- Supports the free end of a motor shaft, just beyond its belt pulley, in open sea water.
- Datum: the pulley-side face of a titanium bracket, 8 thick, with a 32 mm bore.
- Shaft: titanium, 19.97 in diameter, at most 9 rpm. It passes through and ends 2 beyond the bracket.
- A retaining ring turns with the shaft, its near face 3.6 from the datum. It must not rub.
- Load: the belt pulls 2730 N at the peak. The pulley's middle is 23 from the datum, and the shaft's other bearing is 91 from it.
- At 6000 m and 2 °C polyethylene is 1% smaller, acetal 0.55% and titanium hardly at all.
- No grease; water only.
- Two a year.

About 73% of the belt's pull lands here, 2.0 kN at the peak. On a 20 mm shaft and 10.3 mm of length, the bore less its chamfer, that is about 9.6 MPa. The shaft's surface moves at only 9 mm/s, so acetal running in water suits it, and it can't seize on titanium as metal would.

The bush is turned from rod. Its seat is 32.1 for the 32 bore, a light press over 7 of the bracket's 8 mm; the chamfer takes the rest. At depth it shrinks until it is 0.08 loose; whether it then creeps toward the ring is to be tested. A collar of 40 stops it on the pulley side. The collar is 2.8 thick, which adds bearing length and still leaves 0.8 to the retaining ring.

The bore is 20.3. Depth takes 0.11 of the 0.33 play and the press fit up to 0.1 more, so the shaft stays free. The edges are chamfered where the bush enters the bracket and where the shaft enters the bush.

CAD program (CadQuery, mm):

```python
"""Shaft bush."""

import cadquery as cq

INNER_Y = 115
TRACK_W = 460
TRACK_Y = 430
LIP_T = 6
TRACK_PLAY = 2
BUSH_PRESS = 0.1
PULLEY_W = 32
BELT_GUIDE_T = 2
NOSE_Y = 205
SHAFT_END = 20
CIRCLIP_T = 1.2
BRACKET_T = 8
MOUNT_W = 60
WHEEL_W = TRACK_W + 2 * (TRACK_PLAY + LIP_T)
WHEEL_IN = TRACK_Y - WHEEL_W / 2
TORQUE_Y = INNER_Y + MOUNT_W / 2


def spin(*profile):
    """Revolves a profile of (radius, z) about Z."""
    return cq.Workplane("XZ").polyline(profile).close().revolve(360, (0, 0, 0), (0, 1, 0))


PULLEY_AT = WHEEL_IN + BELT_GUIDE_T - NOSE_Y  # the shaft's shoulder, from the end of the motor's housing that faces the bracket
HEX_L = PULLEY_W + 2 * BELT_GUIDE_T
SHAFT_BUSH_D, STRUT_L = 32, NOSE_Y - TORQUE_Y - BRACKET_T

bore, seat, end = SHAFT_END / 2 + 0.15, (SHAFT_BUSH_D + BUSH_PRESS) / 2, STRUT_L + PULLEY_AT - HEX_L - CIRCLIP_T - 1
bush = spin((bore, -BRACKET_T), (seat - 0.5, -BRACKET_T), (seat, 1 - BRACKET_T), (seat, 0), (20, 0), (20, end), (bore + 0.5, end), (bore, end - 0.5))

result = bush
```
